The piece between a robot joint's reducer and the link that it moves. It also carries the cable tube.

- Datum: the reducer ring's front face, z = 0, rear positive.
- Reducer ring: 53 mm outside, with a recess 37 mm across and 1.5 mm deep, and an O-ring in its face, 38.5 mm inside. Behind it lie 12 M3 threads on a 46 mm circle: eight from 22.5° in steps of 45°, four at 0°, 90°, 180° and 270°.
- Link: bears at z = -2, with a 20 mm centring hole. Its bolts use the eight threads.
- Two 2.5 mm pins, tight in the ring at 45° and 225°, reach through to the link at z = -5.
- Cable tube: 12.04 mm outside, 9 mm bore, front end at z = -2.8; it must turn with the output.
- Inside the reducer: the toothed cup starts at z = 2.2, outside a 34 mm circle, and the spinning cam at z = 2.7. This piece must touch neither.
- Loads: 18 N m torque and 40 N m tilt, at 30 rpm.
- Number: 1,500 a year.

Link and reducer clamp this piece between them, so a 2 mm plate of 6061 is enough: the bolts press it and the pins carry torque past it. The pin holes are 2.7 mm, so the pins stand free and load only ring and link. It is turned from bar, milled and anodised.

It must stay on the reducer when the link is off, or the grease would be open. Four low-head M3 screws use the spare threads. Their heads, 0.8 mm high, lie in open pockets 8 mm wide and 1.2 mm deep, 0.4 mm under the link's face. The pocket floor is 0.8 mm.

A 36.97 mm spigot centres the flange in the ring, and a 19.97 mm boss centres the link. Both share their axis with the tube's seat. The plate alone is too thin to hold the tube, so the boss in front and a 17 mm hub behind lengthen the seat to 4.8 mm. It is bored to 12 mm for a press fit, with a shoulder at its end.

The model, in CadQuery:

```python
"""Output flange."""

import cadquery as cq

OUTPUT_D, OUTPUT_T = 53, 2
EDGE, LEAD = 0.2, 0.3  # broken edges, lead-in chamfers
SLIP = 0.03  # play of spigots and bonded seats, taken off the shaft unless that is a bought part
CLEARANCE = {1.6: 1.8, 2: 2.2, 2.5: 2.9, 3: 3.4}
OUTPUT_PCD, OUTPUT_M = 46, 3  # the moving link bolts here: 8 x M3 on PCD 46
OUTPUT_ANGLES = [22.5 + 45 * k for k in range(8)]
POCKET_W, POCKET_DEPTH, POCKET_ANGLES = 8, 1.2, range(0, 360, 90)
PIN_HOLE_D = 2.7
PIN_ANGLES = (45, 225)
SPLINE_RECESS_D = 37
TUBE_D = 12
TUBE_BORE = 9
TUBE_IN = 4.8
BOSS_D, BOSS_H, OUTPUT_SPIGOT, OUTPUT_HUB_D, OUTPUT_HUB_L = 20, 2, 1.2, 17, 2
OUTPUT_FLANGE = [
    (BOSS_D - SLIP, -OUTPUT_T - BOSS_H, LEAD), (BOSS_D - SLIP, -OUTPUT_T), (OUTPUT_D, -OUTPUT_T, EDGE), (OUTPUT_D, 0, EDGE),
    (SPLINE_RECESS_D - SLIP, 0), (SPLINE_RECESS_D - SLIP, OUTPUT_SPIGOT, LEAD), (OUTPUT_HUB_D, OUTPUT_SPIGOT), (OUTPUT_HUB_D, OUTPUT_HUB_L, EDGE),
    (TUBE_D, OUTPUT_HUB_L, LEAD), (TUBE_D, OUTPUT_HUB_L - TUBE_IN), (TUBE_BORE, OUTPUT_HUB_L - TUBE_IN), (TUBE_BORE, -OUTPUT_T - BOSS_H, 2 * LEAD)]


def spots(body, pcd, angles, z=0):
    """Places on a bolt circle, evenly spaced from the first angle."""
    plane = cq.Workplane("XY", origin=(0, 0, z))
    return body.copyWorkplane(plane).polarArray(pcd / 2, angles[0], 360, len(angles))


def corners(outline):
    """An outline's corners as (radius, z), with the chamfers cut."""
    plain, points = [cq.Vector(row[0] / 2, row[1]) for row in outline], []
    for k, (row, p) in enumerate(zip(outline, plain)):
        beside = (plain[k - 1], plain[(k + 1) % len(plain)])
        points += [p + (q - p).normalized() * row[2] for q in beside] if len(row) > 2 else [p]
    return [(p.x, p.y) for p in points]


flange = cq.Workplane("XZ").polyline(corners(OUTPUT_FLANGE)).close().revolve(360, (0, 0, 0), (0, 1, 0))
flange = (
    spots(flange, OUTPUT_PCD + POCKET_W, POCKET_ANGLES, -OUTPUT_T)
    .slot2D(2 * POCKET_W, POCKET_W)
    .cutBlind(POCKET_DEPTH)
)
for angles in (OUTPUT_ANGLES, POCKET_ANGLES):
    flange = spots(flange, OUTPUT_PCD, angles).hole(CLEARANCE[OUTPUT_M])
flange = spots(flange, OUTPUT_PCD, PIN_ANGLES).hole(PIN_HOLE_D)

result = flange
```
